Two air cylinders behind a fence pull this part down on a pile of sheets. From the middle of the fence's front face: the fence is 3 mm thick, and notched at 300 mm left and right, 104 mm wide for this part's fingers and 16 mm wide below them for stop pins; the cylinders' yokes, 118 x 44 mm, are centred 300 mm left and right and 52 mm back, each with two M6 threads 22 mm either side; and 100 mm wide lower jaws at the same 300 mm grip the first 15 mm forward. A 3 mm thick side lay, its inner face 512 mm to the right, runs 25 mm forward. The part also carries three 12 mm stop pins with M6 threads: at 300 mm left and right, 6 mm back, and at 518 mm right, 39 mm forward. Each cylinder pulls up to 825 N, through 3 mm of rubber on the pile. A press frame passes 15 mm above the pile. 120 a year.

Height rules here: 15 mm less 3 mm of rubber leaves 12 mm. An 8 mm plate keeps 4 mm free, and all seven M6 screws are countersunk so that nothing stands above it.

The outline is laser-cut in one piece. A 1080 mm long bar runs behind the fence, 2 mm clear of it. Two 100 mm wide fingers reach 15 mm over the pile, opposite the lower jaws. At the right an arm goes round the side lay with 3 mm to spare and ends above the third pin. Cutting all this from one plate keeps pins and fingers in line without any setting.

The pile pushes a finger up, off the yoke's front edge, so its load has a lever of 59.5 mm to the yoke's screws: 825 x 59.5 = 49 N m. Over a 100 x 8 mm section, less two 13.4 mm countersinks, that is 63 MPa. S355 has ample reserve, but not when a small pile lies under one finger only. The other cylinder then drags its end of the bar down by over 10 mm. With both yokes held level by their guide rods, the bar bends most beside the free finger: 825 x 250 = 206 N m, which over 75 x 8 mm is 258 MPa and leaves a reserve of only 1.4 against yield. So a packing as high as the pile must lie under the free finger. Zinc plating keeps rust off the paper.

The model, in build123d:

```python
"""Clamp bar."""

from functools import cache
from build123d import *

CLEAR = {4: 4.5, 5: 5.5, 6: 6.6, 8: 9, 10: 11, 12: 13.5, 16: 17.5}
SUNK = 2.24  # ISO 10642 head, in diameters
HIGH = (Align.CENTER, Align.CENTER, Align.MAX)
UP = Rot(0, 0, 0)
BOTH = (-1, 1)  # front and rear, or left and right
SIDE_X = 510
FENCE_T = 3
JAW = 15
JAW_W = 100
STOP_PIN = (12, 41)
SIDE_PIN_Y = -39
CLAMP_X = 300
CLAMP_Y = 52
CLAMP_YOKE_SCREWS = 22
CLAMP_BAR = (1080, 80, 8)
CLAMP_BAR_X = 10


def on(way, points):
    """Places at the points, whose z axes look the given way."""
    return [Pos(*p) * way for p in points]


def drill(d, places, depth):
    with Locations(*places):
        Hole(d / 2, depth)


def sink(m, places, depth):
    """Countersunk clearance holes."""
    drill(CLEAR[m], places, depth)
    with Locations(*places):
        Cone(CLEAR[m] / 2, SUNK * m / 2, (SUNK * m - CLEAR[m]) / 2, align=HIGH, mode=Mode.SUBTRACT)


FENCE_HALF = SIDE_X + FENCE_T + 2
STOP_PINS = [(s * CLAMP_X, STOP_PIN[0] / 2) for s in BOTH] + [(FENCE_HALF - FENCE_T + STOP_PIN[0] / 2, SIDE_PIN_Y)]  # flush with fence and side lay
CLAMP_BAR_SCREWS = [(a * CLAMP_X + b * CLAMP_YOKE_SCREWS, CLAMP_Y) for a in BOTH for b in BOTH]


@cache
def make_clamp_bar():
    """Runs behind the fence; a finger reaches over each lower jaw, and an arm round the side lay."""
    (left, right), back = [CLAMP_BAR_X + s * CLAMP_BAR[0] / 2 for s in BOTH], FENCE_T + 2
    fingers = [(c * CLAMP_X + s * JAW_W / 2, y) for c in BOTH for s in BOTH for y in (back, -JAW)[::-s]]
    arm, tip, half = FENCE_HALF + 3, STOP_PINS[-1][0] - 13, 11
    with BuildPart() as part:
        with BuildSketch() as outline:
            Polygon((left, back), *fingers, (arm, back), (arm, SIDE_PIN_Y + half), (tip, SIDE_PIN_Y + half), (tip, SIDE_PIN_Y - half), (right, SIDE_PIN_Y - half),
                    (right, CLAMP_BAR[1]), (left, CLAMP_BAR[1]), align=None)
            fillet(outline.vertices(), 2)
        extrude(amount=CLAMP_BAR[2])
        sink(6, on(UP, [(x, y, CLAMP_BAR[2]) for x, y in CLAMP_BAR_SCREWS + STOP_PINS]), CLAMP_BAR[2])
    return part.part


result = make_clamp_bar()
```
